- Joins a metal tilt lever to the arm that carries an electrical probe. The arm's screen must stay insulated from the lever.
- Datum: swivel axis, on the lever's flat top face; x ahead, y to one side, z up.
- Lever: an M3 thread on the datum axis, 8 mm deep. This part turns on the flat face about z.
- Link: a flat bar, 7 mm thick, lies against this part in the plane y = 14. It pitches about an axis along y at z = 19.5, on a 6-32 bolt.
- Both joints are set by hand and then hold by friction, for years, without retightening.
- Load: the arm weighs under 1 N and reaches up to 152 mm from the pitch axis.
- Room: with the arm straight ahead, a metal mount comes within 6.5 mm of the swivel axis, behind it, as the lever tilts.
- Room air, 15 to 35 °C, isopropanol.
- 300 a year.

Two friction joints at right angles, with insulation between them, lead to an L-shaped plastic block: a foot for the swivel and a wall for the pitch joint.

Acetal insulates, takes up little moisture and resists isopropanol. At 300 a year it is milled from plate, as a mould wouldn't pay.

- **Foot, 7 mm thick, 10 mm wide:** it clears the mount by 1.5 mm at the closest with the arm straight ahead. A 3.4 mm hole takes the M3 swivel screw.
- **Wall, 7 mm thick, 24.5 mm high:** its outer face lies at y = 14 for the link. The bolt's head sinks 3.7 mm into the inner face, which leaves 3.3 mm under it and 1.9 mm around it.

The arm's weight stresses the wall below the bolt by at most 1 × 152 / (7 × 10² / 6) = 1.3 MPa. Strength is no issue, but acetal creeps under a tight screw and the joints would slacken. A curved spring washer at each screw makes up for that.

The model, in OpenSCAD:

```openscad
// Upright.

$fn = 96;

BOLT_D = 3.5;
FOOT_CLEAR = 3.4;  // clearance hole for M3
BOLT_CLEAR = 3.7;  // clearance hole for BOLT_D
SINK = [6.2, 3.7];  // counterbore for BOLT_D: diameter, depth
UPRIGHT_W = 10;
UPRIGHT_H = 24.5;
UPRIGHT_Y = 7;
FOOT_Y = -5;
LINK_T = 7;
BOLT_Z = 19.5;
eps = 0.01;

UPRIGHT_SIDE = [
    [FOOT_Y, 0],
    [UPRIGHT_Y + LINK_T, 0],
    [UPRIGHT_Y + LINK_T, UPRIGHT_H],
    [UPRIGHT_Y, UPRIGHT_H],
    [UPRIGHT_Y, LINK_T],
    [FOOT_Y, LINK_T]
];

// Hole down from its mouth at z = 0.
module drill(d, depth) {
    translate([0, 0, -depth])
        cylinder(d = d, h = depth + eps);
}

module upright() {
    difference() {
        rotate([90, 0, 90])
            linear_extrude(UPRIGHT_W, center = true)
                polygon(UPRIGHT_SIDE);

        translate([0, 0, LINK_T])
            drill(FOOT_CLEAR, LINK_T + eps);

        translate([0, UPRIGHT_Y, BOLT_Z])
            rotate([90, 0, 0]) {
                drill(SINK[0], SINK[1]);
                drill(BOLT_CLEAR, LINK_T + eps);
            }
    }
}

upright();
```
